- Houses a three-stage spur reducer on a seat lift, and carries its lid and motor.
- Datum: the output axis at the front mounting face; y is up.
- Front: a thrust housing, flange 46 mm, with a 29.96 mm spigot 5 mm long, and four M4 screws on 18.5 mm radius at 30, 150, 210 and 330 degrees.
- Wheels, 24 mm tip radius: at (0, 0), (−15, 26) and (15, 26). Motor pinion, 8 mm tip radius: at (0, 52). Gears lie 10 to 53 mm behind the face.
- Both intermediate shafts: front bearings 19 mm outside, 6 mm wide, 3 to 9 mm behind the face.
- Room: with the seat down, the lower end sinks between rail walls 63.3 mm apart, their tops 18 mm and the rail's floor 49 mm below the axis.
- Torque: 18.5 N m peak.
- Greased inside, splashed outside.
- Forty a year.

Gear centres and bearing seats must agree closely, and forty cases a year do not pay for a die. The case is milled from 6061-T6 block. Pocket, pilot bore, bearing seats and lid dowel holes are all cut from the open side in one set-up, so their positions don't depend on re-clamping.

The pocket follows the wheels at 24.7 mm radius, 0.7 mm off their tips. The outside is at 28.5 mm, which leaves a 3.8 mm wall. The lower end is narrow: level with the rail walls' tops it is 44 mm wide, which leaves over 9 mm a side.

The floor is 9 mm thick. It takes the 6 mm bearing seats blind, with a 0.6 mm relief that frees the inner rings, so grease has no way out there. It also gives the M4 screws their thread; peak torque loads each with 18,500 / (4 × 18.5) = 250 N. Four M4 threads and two 4 mm dowels hold and place the lid.

The part in FreeCAD (millimetres):

```python
"""Gear case. The output axis is z, which runs rearward from 27 mm ahead of the front mounting face; y is up."""

import math
import FreeCAD as App
import Part
from FreeCAD import Vector

SIDES = (1, -1)
LEAD_IN = 0.5  # chamfer at the mouth of a seat
MODULE = 1
PINION_Z = 13
WHEEL_Z = 47
CENTRES = MODULE * (PINION_Z + WHEEL_Z) / 2
LAY_SLOW = (-CENTRES / 2, CENTRES * math.sin(math.radians(60)))
LAY_FAST = (CENTRES / 2, LAY_SLOW[1])
MOTOR_AT = (0, 2 * LAY_SLOW[1])
PILOT_D = 30
HOUSING_SCREWS = [(18.5 * math.cos(math.radians(a)), 18.5 * math.sin(math.radians(a))) for a in (30, 150, 210, 330)]
CASE_FRONT = 27
CASE_FLOOR = 36
CASE_BACK = 80
CASE_R, CASE_EDGE, POCKET_R, MOTOR_POCKET_R = 28.5, 1.5, 24.7, 13
CASE_CORNER, CASE_CORNER_R = (19, 64), 15
LID_SCREWS = [(s * x, y) for x, y in ((28.4, 1), (26, 68)) for s in SIDES]
LID_DOWELS = [(s * 29.5, 60) for s in SIDES]
DOWEL_D = 4
DOWEL_DEEP = 8
LID_THREAD = 11
BEARING_D = 19
BEARING_W = 6
RELIEF_D = 15
RELIEF = 0.6
BEARING_SEAT = BEARING_D - 0.01


def polar(r, angle):
    return Vector(r * math.cos(angle), r * math.sin(angle), 0)


def lead_ins(points, diameter, z, facing=1, size=LEAD_IN):
    """Cutters that chamfer the mouths of bores in a face at z, which looks up or down."""
    return [Part.makeCone(diameter / 2 + size, diameter / 2 - size, 2 * size, Vector(x, y, z), Vector(0, 0, -facing))
            for x, y in points]


def case_outline():
    """Round the three wheels and the motor, narrow below so that it sinks into the rail."""
    lobes = [((0, 0), CASE_R), (LAY_FAST, CASE_R), (CASE_CORNER, CASE_CORNER_R), ((-CASE_CORNER[0], CASE_CORNER[1]), CASE_CORNER_R), (LAY_SLOW, CASE_R)]
    corners = []
    for (a, ra), (b, rb) in zip(lobes, lobes[1:] + lobes[:1]):
        normal = math.atan2(b[1] - a[1], b[0] - a[0]) - math.acos((ra - rb) / math.dist(a, b))
        corners += [Vector(a[0], a[1], CASE_FRONT) + polar(ra, normal), Vector(b[0], b[1], CASE_FRONT) + polar(rb, normal)]
    edges = []
    for i, ((x, y), radius) in enumerate(lobes):
        centre = Vector(x, y, CASE_FRONT)
        start, end = corners[2 * i - 1], corners[2 * i]
        outward = (start - centre) + (end - centre)
        middle = centre + polar(radius, math.atan2(outward.y, outward.x))
        edges.append(Part.Arc(start, middle, end).toShape())
        edges.append(Part.LineSegment(end, corners[2 * i + 1]).toShape())
    return Part.Face(Part.Wire(edges))


def case_pocket():
    """Outer arcs of the four overlapping circles, anticlockwise from the output wheel."""
    circles = [((0, 0), POCKET_R), (LAY_FAST, POCKET_R), (MOTOR_AT, MOTOR_POCKET_R), (LAY_SLOW, POCKET_R)]
    corners = []
    for (a, ra), (b, rb) in zip(circles, circles[1:] + circles[:1]):
        d = math.dist(a, b)
        angle = math.atan2(b[1] - a[1], b[0] - a[0]) - math.acos((d**2 + ra**2 - rb**2) / (2 * d * ra))
        corners.append(Vector(a[0], a[1], CASE_FLOOR) + polar(ra, angle))
    edges = []
    for i, ((x, y), radius) in enumerate(circles):
        middle = Vector(x, y, CASE_FLOOR) + polar(radius, math.radians(90 * i - 90))
        edges.append(Part.Arc(corners[i - 1], middle, corners[i]).toShape())
    return Part.Face(Part.Wire(edges))


def blind_holes(points, diameter, start, depth):
    """Cutters along z from start; a negative depth goes down."""
    return [Part.makeCylinder(diameter / 2, abs(depth), Vector(x, y, start), Vector(0, 0, depth)) for x, y in points]


case = case_outline().extrude(Vector(0, 0, CASE_BACK - CASE_FRONT))
case = case.makeChamfer(CASE_EDGE, [e for e in case.Edges if abs(e.CenterOfMass.z - CASE_FRONT) < 0.01])
case = case.cut(case_pocket().extrude(Vector(0, 0, CASE_BACK)))
for points, diameter, start, depth in (([(0, 0)], PILOT_D, CASE_FLOOR, -CASE_FLOOR), (HOUSING_SCREWS, 4, CASE_FLOOR, -CASE_FLOOR),
                                       ([LAY_SLOW, LAY_FAST], BEARING_SEAT, CASE_FLOOR, -BEARING_W), ([LAY_SLOW, LAY_FAST], RELIEF_D, CASE_FLOOR, -BEARING_W - RELIEF),
                                       (LID_SCREWS, 4, CASE_BACK, -LID_THREAD - 2), (LID_DOWELS, DOWEL_D, CASE_BACK, -DOWEL_DEEP - 0.5)):
    case = case.cut(blind_holes(points, diameter, start, depth))
case = case.cut(lead_ins([LAY_SLOW, LAY_FAST], BEARING_SEAT, CASE_FLOOR) + lead_ins([(0, 0)], PILOT_D, CASE_FRONT, -1))

result = case.removeSplitter()
Part.show(result)
```
